- Needed: 20,000 a year, one for each motor.
- Seals a flat joint between two aluminium castings against coolant, IP67, on a motor that runs hot.
- The opening to be sealed is a 37 mm circle joined to an upright channel, 13 wide, whose top is 23 above the circle's centre. The channel's top corners are R2; where circle meets channel, the casting's two corners are sharp.
- A groove in one casting follows this outline, but with R2 fillets from circle to channel. It runs from 0.05 inside that line to 1.05 outside it, 0.8 deep. The other casting's flat face closes it.
- Four M2.5 screws at ±15.3 from the centre, both ways, pull the joint metal to metal.

An O-ring would pull straight across the two hollow corners where circle meets channel, and leave the groove there. The seal is therefore moulded to the outline. FKM stands both coolant and the motor's heat.

It is 1 mm high in a groove of 0.8, a squeeze of 20%, and the metal faces limit it. It is 0.85 wide and runs along the middle of the 1.1 mm groove, with 0.125 free on each side. All edges are rounded by 0.38, so the section is nearly oval and fills about 0.72 of the groove's 0.88 mm². The rubber can spread without lifting the joint. The mould parts at half the height, which keeps flash off both sealing faces.

CAD program (CadQuery, mm):

```python
"""Cover seal."""

import math

import cadquery as cq

ENCODER_SEAT_D = 37
CHANNEL_W, CHANNEL_TOP, CHANNEL_R = 13, 23, 2  # wire way over the encoder
COVER_PILOT_PLAY = 0.1
SEAL_T = 1
COVER_SEAL_W = 0.85
COVER_GROOVE = (-COVER_PILOT_PLAY / 2, 1.05)  # its two walls, off the housing's opening
COVER_SEAL_AT = sum(COVER_GROOVE) / 2


def rear_opening(grow):
    """The rear housing's mouth, encoder seat and wire way, with fillets between the two, grown by so much."""
    top = CHANNEL_TOP + grow
    seat_r = ENCODER_SEAT_D / 2 + grow
    side = CHANNEL_W / 2 + grow
    corner_r = CHANNEL_R + grow
    neck_r = CHANNEL_R - grow

    # centre of the fillet between seat and wire way, and where it meets the seat
    neck_x = side + neck_r
    neck_y = math.sqrt((seat_r + neck_r) ** 2 - neck_x**2)
    meet_x = neck_x * seat_r / (seat_r + neck_r)
    meet_y = neck_y * seat_r / (seat_r + neck_r)

    return (
        cq.Workplane("YZ")
        .moveTo(-side + corner_r, top)
        .lineTo(side - corner_r, top)
        .tangentArcPoint((side, top - corner_r), relative=False)
        .lineTo(side, neck_y)
        .tangentArcPoint((meet_x, meet_y), relative=False)
        .threePointArc((0, -seat_r), (-meet_x, meet_y))
        .tangentArcPoint((-side, neck_y), relative=False)
        .lineTo(-side, top - corner_r)
        .tangentArcPoint((-side + corner_r, top), relative=False)
        .close()
    )


seal = (
    rear_opening(COVER_SEAL_AT + COVER_SEAL_W / 2)
    .extrude(SEAL_T)
    .cut(rear_opening(COVER_SEAL_AT - COVER_SEAL_W / 2).extrude(SEAL_T))
    .faces("<X or >X")
    .edges()
    .fillet(0.45 * COVER_SEAL_W)
)

result = seal
```
